This is the single upright that carries the steered drive wheel of an engine carrier from one side, 40 a year. From the axle and the wheel's mid-plane: the tyre is 300 mm in diameter and reaches 45 mm out; the wheel reducer has a body of 130 mm that passes through the leg, and a 190 mm flange with four M12 screws on a 164 mm circle that seats 75.4 mm out. The turntable plate's underside lies 199 mm above the axle, and an 18 mm motor cable must cross to the turntable's centre above the tyre. The wheel pushes up with 12.5 kN, and the floor sideways with up to 3 kN.

Between tyre and reducer seat there are 30.4 mm. A leg of 25.4 mm S355 plate uses most of that and leaves 5 beside the tyre.

It is 200 wide, with a round foot of radius 100 that supports the whole 190 flange. Above the reducer the worst section is at the cable hole: 12.5 kN × 63 mm plus 3 kN × 320 mm, about 1.75 kN m, or 93 MPa in the 175 mm left. At axle height the 130 bore and two screw threads leave only 46 mm of steel. Even if that alone took the 1.2 kN m present there, it would see 250 MPa, below the yield strength of about 345.

The four M12 threads are cut in the plate itself. A 25 mm hole, 170 above the axle, takes the cable in a bush and clears the tyre.

The outline is plasma-cut. The reducer's seat is machined only after the leg is welded to the turntable plate, so that the axle comes out level.

The part in build123d (millimetres):

```python
"""Fork leg. The origin lies on the axle, in the face beside the tyre, 50 from the wheel's mid-plane; -y is up, and +z points out to the reducer's flange."""

import math
from build123d import *

PLATE_19 = 19.05
PLATE_25 = 25.4
LEAD_IN = 0.5  # chamfer on turned edges and bores


def polar(radius, angle, centre=(0, 0)):
    return centre[0] + radius * math.cos(math.radians(angle)), centre[1] + radius * math.sin(math.radians(angle))


def bolt_circle(across, count, start=0, centre=(0, 0)):
    return [polar(across / 2, start + 360 * k / count, centre) for k in range(count)]


DRIVE_Z = 430
RING_SINK = 3
STEER_RING = dict(bore=160, outer=295, wide=35, track=227, count=12, inner_circle=184, outer_circle=270, thread=10)
STEER_RING_Z = DRIVE_Z + RING_SINK - STEER_RING["wide"]
STEER_GEAR_W = 27
STEER_GEAR_BOSS = 3
STEER_GEAR_Z = STEER_RING_Z - STEER_GEAR_BOSS - STEER_GEAR_W
FORK_Z = STEER_GEAR_Z - PLATE_19
WHEEL_D = 300
LEG_R = 100
LEG_WAY = 320
LEG_WAY_D = 25
HUB_DRIVE = dict(body=130, flange=190, thick=18, circle=164, long=86, output=14, ratio=70)
HIGH = (Align.CENTER, Align.CENTER, Align.MAX)


def holes(places, d, plane=Plane.XY, depth=None):
    with Locations(*[plane.location * Pos(*p) for p in places]):
        Hole(d / 2, depth)


def seat(place, d, z, depth, plane=Plane.XY):
    """A bored seat that opens upward at z, with its lead-in."""
    with Locations(plane.location * Pos(*place, z)):
        Cylinder(d / 2, depth, align=HIGH, mode=Mode.SUBTRACT)
        Cone(d / 2 - LEAD_IN, d / 2 + LEAD_IN, 2 * LEAD_IN, align=HIGH, mode=Mode.SUBTRACT)


with BuildPart() as leg:
    with BuildSketch():
        Circle(LEG_R)
        Rectangle(2 * LEG_R, FORK_Z - WHEEL_D / 2, align=(Align.CENTER, Align.MAX))
    extrude(amount=PLATE_25)
    seat((0, 0), HUB_DRIVE["body"], PLATE_25, PLATE_25)
    holes(bolt_circle(HUB_DRIVE["circle"], 4), 12)
    holes([(0, WHEEL_D / 2 - LEG_WAY)], LEG_WAY_D)

result = leg.part
```
